- Encloses the foam of a casualty's side pad on a ground robot.
- The foam block is 362 mm long, 244 mm wide and 54 mm thick, its long edges rounded to 9.5 mm and its ends square.
- The front touches the casualty and must wipe clean of mud and blood.
- A 3 mm piping cord is sewn round the front.
- The back rests on two steel posts and carries a sewn-on tie of 16 mm webbing.
- One long edge is sewn to the cover of the floor pad below it.
- The casualty leans on the pad with about 170 N.
- Room: the finished pad may be up to 373 mm long.
- 480 a year, used in rain and sun.

A surface that wipes clean should have no seam where the casualty lies. So the cover is one piece of coated fabric, 0.5 mm thick, whose front is unbroken apart from the piping at its border.

From the front it wraps round both long edges at an outside radius of 10 mm, and its two sides meet in one seam along the middle of the back. At each end a flap folds down from the front over the foam's square end and is sewn round its edge. The flaps' corners are trimmed to follow the rounded foam.

The finished pad is 364 x 245 x 55 mm, so the fabric lies close on the foam. Laid flat, the piece is about 580 x 470 mm before seam allowances. It is cut flat and sewn shut round the foam, which needs no special tooling.

The model, in OpenSCAD:

```openscad
// Wing pad cover.

$fn = 96;

PAD_T = 55;
PAD_R = 10;
CLOTH_T = 0.5;
WING_PAD_L = 364;
WING_PAD_H = 245;

WING_PAD = [WING_PAD_L, WING_PAD_H, PAD_T];

eps = 0.01;

function arc(r, from, to, steps = 24) =
    [for (i = [0 : steps]) let (a = from + (to - from) * i / steps) r * [cos(a), sin(a)]];

// From the outside corner of a fold to the start of its radius; the inside radius is one thickness.
function setback(t, angle = 90) = 2 * t * tan(abs(angle) / 2);

// Section of a square fold, with short tails that run into the sheets on both sides.
module fold(t) {
    polygon(concat(
        [[-eps, 2 * t]],
        arc(2 * t, 90, 0),
        [[2 * t, -eps], [t, -eps]],
        arc(t, 0, 90),
        [[-eps, t]]
    ));
}

module rounded(width, height, r) {
    offset(r = r) square([width, height], center = true);
}

// One piece of coated fabric, wrapped round the foam and sewn along the back and round both end flaps.
module pad_cover(length, width, t) {
    r = PAD_R - CLOTH_T;
    back = setback(CLOTH_T);
    flat = length - 2 * back;
    face = width - 2 * PAD_R;
    seam = 0.2;

    rotate([90, 0, 90])
        linear_extrude(flat, center = true)
            difference() {
                translate([0, t / 2])
                    difference() {
                        rounded(face, t - 2 * PAD_R, PAD_R);
                        rounded(face, t - 2 * PAD_R, r);
                    }
                translate([-seam, -eps])
                    square([2 * seam, CLOTH_T + 2 * eps]);
            }

    edge = [
        [0, face / 2 - 1],
        [PAD_R - back, width / 2 - 1],
        [t - back - PAD_R + 2, width / 2 - 1],
        [t - back, face / 2 + 2]
    ];
    for (a = [0, 180])
        rotate([0, 0, a])
            translate([flat / 2, 0, t - back]) {
                rotate([90, 0, 0])
                    linear_extrude(face - 2, center = true)
                        fold(CLOTH_T);
                translate([CLOTH_T, 0, 0])
                    rotate([0, 90, 0])
                        linear_extrude(CLOTH_T)
                            polygon(concat(edge, [for (i = [3 : -1 : 0]) [edge[i][0], -edge[i][1]]]));
            }
}

pad_cover(WING_PAD[0], WING_PAD[1], WING_PAD[2]);
```
